- Removable lid over a servo motor's resolver and wiring; it is opened for phasing and service.
- Must keep out coolant spray (IP65) each time it is refitted.
- Datum: the rear shield's flat end face, 113.6 mm across, and the shaft axis.
- Opening: bore 88 mm, with a lead-in chamfer 1 mm deep.
- Four M4 threads, 8 mm deep, on radius 49 at 40°, 140°, 220° and 320°.
- The spinning shaft's tail, 8 mm across, reaches 1.5 mm out past the datum, and its M8 nut 0.6 mm.
- Leads at radii up to 42 mm come to within about 10 mm of the datum; nothing may touch them.
- Case up to about 108 °C.
- 1,500 a year.

A round lid at this volume needs no casting die. It is turned from a sawn slice of 6061-T6 bar, then drilled, countersunk and painted. Spigot, groove and seating face are masked: the spigot has only 0.05 a side in its bore, which a coat of paint would fill.

An O-ring seals radially in the 88 bore, so the seal doesn't depend on screw torque. The spigot is 87.9 across and 5.5 long, well short of the leads. Its groove is 84.9 across; a 2 mm cord in the 1.55 gap is squeezed by 22 %. The groove starts 1.3 from the face, so the cord lies beyond the bore's 1 mm chamfer. The ring is 84 × 2 in HNBR, good for about 150 °C; ordinary NBR ends near 100 and would harden on a case at 108.

The plate is 112 across and 6 thick. A recess 3 deep clears the shaft's tail by 1.5 and leaves 3 of metal. The screws are countersunk M4 × 12, outside the O-ring, so their holes need no seals of their own.

CAD program (CadQuery, mm):

```python
"""Rear cover. z = 0 is the datum face; +Z points into the motor, so the plate lies below zero."""

from math import cos, radians, sin
import cadquery as cq

LEAD_IN = 0.5
ROOM_D = 88
COVER_D, COVER_THICK = 112, 6
COVER_SPIGOT, COVER_BORE, COVER_RECESS = 5.5, 78, 3
COVER_SCREW_R, COVER_SCREW_ANGLES = 49, (40, 140, 220, 320)  # outside the O-ring
COVER_GROOVE_D = 84.9
COVER_GROOVE_WIDTH = 2.7
COVER_GROOVE_AT = 1.3


def polar(r, angle):
    return r * cos(radians(angle)), r * sin(radians(angle))


def turned(points):
    """A turned shape from (diameter, z) corners, revolved about Z."""
    return (
        cq.Workplane("XZ")
        .polyline([(d / 2, z) for d, z in points])
        .close()
        .revolve(360, (0, 0, 0), (0, 1, 0))
    )


def ring(bore, outside, z0, z1):
    """A plain ring."""
    return turned([(bore, z0), (outside, z0), (outside, z1), (bore, z1)])


COVER_SCREWS = [polar(COVER_SCREW_R, a) for a in COVER_SCREW_ANGLES]


def from_behind(z):
    return cq.Workplane(cq.Plane(origin=(0, 0, z), xDir=(1, 0, 0), normal=(0, 0, -1)))


COVER_SPIGOT_D = ROOM_D - 0.1
COVER_OUTSIDE = [(COVER_SPIGOT_D - 2 * LEAD_IN, COVER_SPIGOT), (COVER_SPIGOT_D, COVER_SPIGOT - LEAD_IN), (COVER_SPIGOT_D, 0), (COVER_D, 0), (COVER_D, 1 - COVER_THICK), (COVER_D - 2, -COVER_THICK)]
COVER_INSIDE = [(COVER_BORE, COVER_SPIGOT), (COVER_BORE, 1.5 - COVER_RECESS), (COVER_BORE - 3, -COVER_RECESS), (0, -COVER_RECESS)]
COVER_SINK = 9.2  # ISO 10642 M4

cover = (
    turned([*COVER_INSIDE[::-1], *COVER_OUTSIDE, (0, -COVER_THICK)])
    .cut(ring(COVER_GROOVE_D, COVER_D, COVER_GROOVE_AT, COVER_GROOVE_AT + COVER_GROOVE_WIDTH))
    .copyWorkplane(from_behind(-COVER_THICK))
    .pushPoints(COVER_SCREWS)
    .cskHole(4.5, COVER_SINK, 90, COVER_THICK + 0.5)
)

result = cover
```
